On the road, a support leg lies level on the machine's frame and must not slide or rattle. Design the piece that holds it.

The leg is a 34 mm round tube, 1.6 kg with its foot, and is pushed in lengthwise by hand, often muddy. The holder sits on an upright steel post, 8 mm thick and 36 mm long in the leg's direction. The leg's axis must lie 21.2 mm above the post's top. From above, an M8 wing screw clamps the leg; it runs in a separate threaded boss, 16 mm across, that is welded on at mid-length.

Jolts reach three times the leg's weight. Four per machine, 400 a year.

A ring does this with no moving parts. DN 32 pipe, 42.4 mm outside with a 3.2 mm wall, puts the axis 21.2 mm above the post just by resting on it. Its 36 mm bore leaves 1 mm all round a 34 mm leg, enough for mud and paint.

I saw it 40 mm long. That is 2 mm more than the post at each end, so the weld can run round the post's edges. Jolts bring only about 50 N. The wing screw brings far more: 3 N m by hand, divided by 0.2 x 8 mm, is 1.9 kN, which pulls the ring apart between boss and post. Beside the post that bends the wall to about 120 MPa, half of the 235 MPa at which S235 yields. So the wall is set by the pipe and the welding, not by strength.

One 9 mm hole at mid-length, through the top wall only, lets the M8 screw pass freely. The thread is in the boss, because 3.2 mm of wall would hold too few turns for a screw worked daily. The material is S235, for welding, and it is painted with the frame.

The model, in FreeCAD:

```python
"""Stow sleeve. Carries a leg level, for travel.

Drawn on end: z is the leg's axis and +y is up. The origin is on the axis at mid-length, 21.2 above the post's top.
"""

import FreeCAD as App
import Part
from FreeCAD import Vector

CLEAR = {3: 3.4, 4: 4.5, 5: 5.5, 6: 6.6, 8: 9, 10: 11, 12: 13.5}  # ISO 273
SOCKET_D = 42.4
SOCKET_WALL = 3.2


def ring(outside, bore, start, end):
    base = Vector(0, 0, start)
    outer = Part.makeCylinder(outside / 2, end - start, base)
    return outer.cut(Part.makeCylinder(bore / 2, end - start, base))


piece = ring(SOCKET_D, SOCKET_D - 2 * SOCKET_WALL, -20, 20)
piece = piece.cut(Part.makeCylinder(CLEAR[8] / 2, SOCKET_D, Vector(0, 0, 0), Vector(0, 1, 0)))

result = piece
Part.show(result)
```
